Two round plates of a 23 kg robot's chassis are held 91 mm apart near their rims by pillars, twelve a year, each fixed by one M4 screw through either plate. A curved skirt of 1.9 mm sheet, with an inside radius of 236 mm, stands between the plates and is fastened to each pillar at mid-height by an M4 screw from outside. If the robot tips, the lower plate's rim lands on the floor, and one pillar may then carry the whole weight.

A square bar suits this better than a round one, because the skirt's screw needs a flat face to enter squarely. The pillar is 12.7 mm square 6061-T6 bar, sawn to 91 mm, with nothing milled.

Each end has an M4 thread 12 mm deep. A third M4 thread runs straight through at mid-height, far from the other two, and takes the skirt's screw. The skirt touches the two outer edges of the bar, so it cannot rock there.

Strength is no concern. The whole weight is 23 x 9.81 = 226 N, and the section through the cross hole is 8.7 x 12.7 = 110 mm², which gives 2 MPa. All three threads are tapped in a jig.

The part in FreeCAD (millimetres):

```python
"""Chassis spacer."""

import FreeCAD as App
import Part
from FreeCAD import Vector

PITCH = {2: 0.4, 2.5: 0.45, 3: 0.5, 4: 0.7, 5: 0.8}
THREAD_DEPTH = {3: 8, 4: 12, 5: 16}
CHASSIS_GAP = 91
SPACER = 12.7
UP = Vector(0, 0, 1)
DOWN = Vector(0, 0, -1)
RIGHT = Vector(1, 0, 0)


def bores(shape, places, d, depth):
    """Flat-bottomed holes that go down from each place."""
    for at, z in places:
        shape = shape.cut(Part.makeCylinder(d / 2, depth, at, z * -1))
    return shape


def tapped(shape, places, m):
    """Blind threads, drilled four pitches deeper."""
    shape = bores(shape, places, m, THREAD_DEPTH[m])
    return bores(shape, places, m - PITCH[m], THREAD_DEPTH[m] + 4 * PITCH[m])


spacer = Part.makeBox(SPACER, SPACER, CHASSIS_GAP, Vector(-SPACER / 2, -SPACER / 2, 0))
spacer = tapped(spacer, [(Vector(0, 0, 0), DOWN), (Vector(0, 0, CHASSIS_GAP), UP)], 4)
spacer = bores(spacer, [(Vector(SPACER / 2, 0, CHASSIS_GAP / 2), RIGHT)], 4, SPACER)

result = spacer
Part.show(result)
```
